The rear shell of a tilting toy camera closes the head and helps to form its hinge. Origin on the tilt axis: x along it, y up, z toward the lens; sizes in mm, with the head level.

- Front shell: rim at z = 0, 18.8 x 14.6 with corners of radius 4. It has screw bosses at x = ±5.8, y = 0 for 1.4 x 5 screws from behind.
- Fixed pins, 4 across, enter both sides on the axis as far as x = ±7.9. The head is assembled round them.
- A fixed bridge lies 7.7 from the axis, above the head: within x = ±5.3 from z = 0 back to -3.2, and across the head's whole width from there to z = -10.9. The head tilts 90° lens-down under it and must stop there.
- A ribbon 6 wide leaves for the body behind, and must stay free at any tilt.
- The head may be pushed sideways with 15 N.
- Annual quantity: 200,000.

Because the bridge stays put while the head turns, the back is a cylinder of radius 7.25 about the tilt axis and passes it with 0.45 to spare at every angle. Two lugs reach out to 7.7 and meet the bridge's underside at exactly 90°. They stand either side of the ribbon's slot.

The slot is 6.4 wide and runs from just above the axis out through the lower edge. That edge faces the body when the lens looks down, so the ribbon is never pinched.

Each side has half of a 4.2 mm hole; the front shell has the other half, so the head closes round the pins and no pin has to be sprung in. The screws lie beside the pins, at x = ±5.8, with heads sunk in 3.1 mm wells to z = -1.2. Walls are 1.1 mm, in injection-moulded ABS that draws straight off the rim.

The part in CadQuery (millimetres):

```python
"""Camera back."""

import cadquery as cq

SHELL = 1.1
DRAFT = 0.6
SIDE_DRAFT = 1.0
SMALL_CLEAR = 1.6
SMALL_WELL = 3.0
HEAD_W = 18.8
HEAD_H = 14.6
HEAD_R = 4
HEAD_SCREW_X, HEAD_SCREW_Z, RIBBON_SLOT = 5.8, -1.2, 6.4
TRUNNION_D, TRUNNION_X, TRUNNION_PLAY = 4, 7.9, 0.2
BRIDGE_Z = 7.7
LUG_REACH = 6.7


def screw_pins(d, z0, z1, angle=DRAFT):
    """Round bosses or core pins at both head screws, d across at z0."""
    return (
        cq.Workplane("XY", origin=(0, 0, z0))
        .pushPoints([(HEAD_SCREW_X, 0), (-HEAD_SCREW_X, 0)])
        .circle(d / 2)
        .extrude(z1 - z0, taper=angle)
    )


def trunnion_room():
    room = (
        cq.Workplane("YZ", origin=(TRUNNION_X - 0.1, 0, 0))
        .circle((TRUNNION_D + TRUNNION_PLAY) / 2)
        .extrude(HEAD_W - TRUNNION_X + 0.1)
    )
    return room.mirror("YZ", union=True)


def head_back(inset=0.0):
    outline = (
        cq.Sketch()
        .rect(HEAD_W - 2 * inset, HEAD_H - 2 * inset)
        .vertices()
        .fillet(HEAD_R - inset)
    )
    barrel = (
        cq.Workplane("YZ")
        .circle(HEAD_H / 2 - inset - 0.05)
        .extrude(HEAD_W / 2 + 1, both=True)
    )
    return (
        cq.Workplane("XY")
        .placeSketch(outline)
        .extrude(-HEAD_H / 2 - 1, taper=SIDE_DRAFT)
        .intersect(barrel)
    )


def ribbon_slot():
    return (
        cq.Workplane("XY")
        .box(RIBBON_SLOT, HEAD_H + 2, HEAD_H, centered=(True, False, False))
        .translate((0, -HEAD_H, -HEAD_H))
    )


lug_x, lug_y = RIBBON_SLOT / 2 + 1, -(LUG_REACH + 2.5) / 2
lugs = (
    cq.Workplane("XY", origin=(0, 0, -2))
    .pushPoints([(lug_x, lug_y), (-lug_x, lug_y)])
    .rect(1.4, LUG_REACH - 2.5)
    .extrude(2 - BRIDGE_Z, taper=DRAFT)
)  # stops at 90 degrees

posts = screw_pins(SMALL_WELL + 2, -HEAD_H / 2, 0).intersect(head_back(SHELL / 2))

result = (
    head_back()
    .union(lugs)
    .cut(head_back(SHELL))
    .cut(ribbon_slot())
    .union(posts)
    .cut(screw_pins(SMALL_WELL + 0.1, -HEAD_H / 2, HEAD_SCREW_Z))
    .cut(screw_pins(SMALL_CLEAR, HEAD_SCREW_Z, 0, angle=0))
    .cut(trunnion_room())
)
```
